The face of a 4U RF generator, used in cleanroom gloves. It closes the case, fixes it in the rack and frames the controls.

From the panel's middle, in mm, seen from the front:
- Rack: EIA-310, M6 screws at (±232.55, ±50.8), in a space 177.8 high.
- Behind it: a sheet frame with M4 nuts at x ±50.8 and ±177.8, y ±72. The two must touch metal to metal, to keep RF in. Screw heads may not stand out.
- Display: characters fill 102 x 18.5 at (-91.5, 38.5), behind a 132 x 36 window.
- Four round-ended keys, 34.5 x 17, at (-137, 0), (-46, 0), (136, 38.5) and (136, 0).
- Knob shaft, 6 across, at (-91.5, 0).
- Two handles, with M4 screws from behind at (±201, ±63.5). Each takes a 300 N pull.
- Build rate: 600 a year.

This is a flat plate with many openings, so it is laser cut from 5052 aluminium, then bevelled and countersunk on a mill. The front is painted. The back is masked, so that bare metal meets the frame.

The thickness is 4 mm. A 9 mm countersink round a 4.5 mm hole goes 2.25 mm deep, which would break through 2 mm sheet.

The panel measures 482.6 x 177 mm, 0.8 mm under the rack space. Its slots are 11 x 7 mm, so the M6 screws have 2.5 mm of sideways freedom each way, and 3.25 mm of metal closes their ends.

The window opening is 119 x 25 mm, and a 2.5 mm bevel opens the view from the side. Key openings leave 0.5 mm round each cap. All have round ends, which a bevel cutter can follow without leaving corners. Each handle hole is 25 mm from a frame screw, so the pull has a short way into the frame.

The part in OpenSCAD (millimetres):

```openscad
// Front panel.

$fn = 96;

PANEL_W = 482.6;
PANEL_H = 177;
PANEL_T = 4;
PANEL_CORNER = 1;
COUNTERSINK = 9;
RACK_PITCH = [465.1, 101.6];  // EIA-310
RACK_SLOT = [11, 7];
PANEL_SCREWS = [for (x = [-177.8, -50.8, 50.8, 177.8], y = [-72, 72]) [x, y]];
HANDLE_PITCH = [402, 127];
DISPLAY_AT = [-91.5, 38.5];
KNOB_AT = [-91.5, 0];
WINDOW_OPENING = [119, 25];
WINDOW_BEVEL = 2.5;
KEYS = [[-137, 0], [-46, 0], [136, 38.5], [136, 0]];  // mode, step, RF on, RF off
KEY_OPENING = [35.5, 18];
KEY_BEVEL = 1;
CLEAR = 4.5;  // M4
PASS_HOLE = 12;

eps = 0.01;

function grid(pitch) = [for (i = [-1, 1], j = [-1, 1]) [i * pitch[0] / 2, j * pitch[1] / 2]];

module slot(size) {
    hull()
        for (i = [-1, 1])
            translate([i * (size[0] - size[1]) / 2, 0])
                circle(d = size[1]);
}

module through() {
    translate([0, 0, -PANEL_T - eps])
        linear_extrude(PANEL_T + 2 * eps)
            children();
}

module holes(d, at) {
    for (p = at)
        translate(p)
            through() circle(d = d);
}

// 45 degree flare from diameter d, opening at the front face
module flare(d, bevel) {
    translate([0, 0, -bevel])
        cylinder(h = bevel + eps, r1 = d / 2, r2 = d / 2 + bevel + eps);
}

module bevelled_slot(size, bevel) {
    through() slot(size);
    hull()
        for (i = [-1, 1])
            translate([i * (size[0] - size[1]) / 2, 0, 0])
                flare(size[1], bevel);
}

difference() {
    translate([0, 0, -PANEL_T])
        linear_extrude(PANEL_T)
            offset(r = PANEL_CORNER)
                square([PANEL_W - 2 * PANEL_CORNER, PANEL_H - 2 * PANEL_CORNER], center = true);

    for (p = grid(RACK_PITCH))
        translate(p)
            through() slot(RACK_SLOT);

    translate(DISPLAY_AT)
        bevelled_slot(WINDOW_OPENING, WINDOW_BEVEL);
    for (p = KEYS)
        translate(p)
            bevelled_slot(KEY_OPENING, KEY_BEVEL);

    holes(CLEAR, PANEL_SCREWS);
    for (p = PANEL_SCREWS)
        translate(p)
            flare(CLEAR, (COUNTERSINK - CLEAR) / 2);

    holes(CLEAR, grid(HANDLE_PITCH));
    holes(PASS_HOLE, [KNOB_AT]);
}
```
